A patrol robot watches the floor beside it with a small laser scanner under each flank. This part holds one scanner on the robot's welded steel frame.

Datum: the scanner's axis, at the level where its flange rests; x points to the frame, y outward.

- Scanner: 50 g, with a flange 44 mm square and 8 mm thick. Its 36 mm round body hangs 25 mm down and must see all round below the part. M3 clearance holes lie at (−17.5, −17.5) and (17.5, 17.5).
- Frame: a level square steel tube, whose upright side face lies at x = 28 mm. It spans from 3 mm above the datum to 16 mm below, and from y = −92 to +16 mm.
- A body panel begins at y = 25 mm.
- The scanner must stay level through shocks of 5 g, and be replaceable from above.
- Indoor use, dust and floor-cleaning water.
- 240 a year.

Shocks load this part with only 50 g × 5 g, about 2.5 N, so welding, threads and a level seat decide its shape. It is a flat plate of mild steel, 56 x 48 mm and 2.66 mm thick, laser-cut. Steel lets it be welded to the tube and coated with the frame.

One 48 mm edge lies against the tube, and 37 mm of it, from its rounded corner to the tube's end, touches the tube for the weld. That edge is 6 mm from the scanner's flange, which leaves room for the bead.

The 37 mm hole gives the 36 mm body 0.5 mm all round, and leaves 5.5 mm of metal to the nearest edge. The two M3 holes are tapped in the plate itself: 2.66 mm holds five turns, enough for 50 g, and the scanner comes off from above without loose nuts. The outward edge stops at y = 24 mm, short of the panel.

CAD program (FreeCAD, mm):

```python
"""Scanner plate. It is welded to the side of the frame's tube; the scanner hangs through it from z = 0."""

import FreeCAD as App
import Part
from FreeCAD import Vector

LEAD = 0.5
DECK_T = 2.66
SCANNER_D = 36
SCANNER_SCREWS = [(-17.5, -17.5), (17.5, 17.5)]
SCANNER_PLATE = (56, 48)

width, depth = SCANNER_PLATE
plate = Part.makeBox(width, depth, DECK_T, Vector(-width / 2, -depth / 2, -DECK_T))
corners = [e for e in plate.Edges if e.BoundBox.ZLength > DECK_T / 2]
plate = plate.makeFillet(3, corners)

plate = plate.cut(Part.makeCylinder(SCANNER_D / 2 + LEAD, DECK_T, Vector(0, 0, -DECK_T)))
for x, y in SCANNER_SCREWS:
    plate = plate.cut(Part.makeCylinder(1.5, DECK_T, Vector(x, y, -DECK_T)))

result = plate
Part.show(result)
```
